Turning a side knob on a film lamp moves its LED through a pinion. The shaft for this crosses a plastic box and runs in 8.35 mm holes, whose outer faces are 73 mm to each side of the box's middle. It can only be put in from the knob's side, once the pinion and brake springs are held in place inside. The pinion has an 8.03 mm bore and is cross-pinned with a 2.5 mm pin, 9 mm from the middle toward the knob. The knob starts 1 mm outside its wall and grips 20 mm. At the other end an 8 mm long set collar runs on a 1.5 mm friction washer outside the wall. Disc springs inside pull it there with 115 N, through an E-clip whose face is 62.4 mm from the middle. A hard twist at the end stops may reach 1 N m. Build rate: 3,000 a year.

Everything has to pass through an 8.35 mm hole, so the shaft has no shoulders: it is 8 mm all along, 177 mm long, and whatever locates it is cut into it or added later.

On the brake's side there is a groove, 7 mm in diameter and 1 mm wide, for the E-clip. Further out, a small drilled seat takes the collar's set screw, which then can't creep under the springs' 115 N. A 2.5 mm cross hole takes the pinion's pin. The last 20 mm are knurled to hold the pressed-on knob.

I turn it from free-cutting steel, as the work is all light machining. At 1 N m the plain shaft sees 16 × 1,000 / (π × 8³) = 10 MPa in shear, which leaves plenty for the cross hole. Both ends are chamfered 0.5 mm to find the bores. An 8 µm zinc coat keeps off rust.

The model, in CadQuery:

```python
"""Focus shaft. The knob's end is knurled."""

from math import radians, tan
import cadquery as cq

WASHER_T = 1.6
WALL = 2.5
BODY_HALF = 70
SEAM_Z = -60
STOP_L = 8
CROSS_PIN_D = 2.5
PINION_W = 8
PINION_HUB_L = 10
FOCUS_Z = -90
SHAFT_D = 8
SHAFT_SEAT = 73
KNOB_GAP = 1
SHAFT_IN = 20
BRAKE_SPRING, BRAKE_DISC_T, E_CLIP_GROOVE, SPOT_DEPTH = (16, 8.2, 0.4, 0.7), 1.5, (7, 1), 1
DRAFT = 1
BRAKE_SEAT = BODY_HALF - WALL - WASHER_T - (SEAM_Z - FOCUS_Z + 8) * tan(radians(DRAFT))
E_CLIP_Z = 4 * BRAKE_SPRING[3] - BRAKE_SEAT

PINION_PIN_Z = PINION_W / 2 + PINION_HUB_L / 2
SHAFT_FROM, SHAFT_TO = -SHAFT_SEAT - BRAKE_DISC_T - STOP_L - 0.5, SHAFT_SEAT + KNOB_GAP + SHAFT_IN

shaft = (
    cq.Workplane("XY", origin=(0, 0, SHAFT_FROM))
    .circle(SHAFT_D / 2)
    .extrude(SHAFT_TO - SHAFT_FROM)
    .edges("%CIRCLE")
    .chamfer(0.5)
)

cross_pin_hole = (
    cq.Workplane("YZ", origin=(0, 0, PINION_PIN_Z))
    .circle(CROSS_PIN_D / 2)
    .extrude(SHAFT_D / 2 + 1, both=True)
)

# a seat for the collar's screw
screw_seat = (
    cq.Workplane("XZ", origin=(-SHAFT_D / 2, 0, SHAFT_FROM + 0.5 + STOP_L / 2))
    .polyline([
        (0, 0),
        (0, 3 / 2 + SPOT_DEPTH),
        (SPOT_DEPTH, 3 / 2),
        (SPOT_DEPTH + 0.5, 3 / 2),
        (SPOT_DEPTH + 0.5, 0),
    ])
    .close()
    .revolve(360, (0, 0, 0), (1, 0, 0))
)

e_clip_groove = (
    cq.Workplane("XY", origin=(0, 0, E_CLIP_Z - 0.1))
    .circle(SHAFT_D)
    .circle(E_CLIP_GROOVE[0] / 2)
    .extrude(E_CLIP_GROOVE[1])
)

result = shaft.cut(cross_pin_hole).cut(screw_seat).cut(e_clip_groove)
```
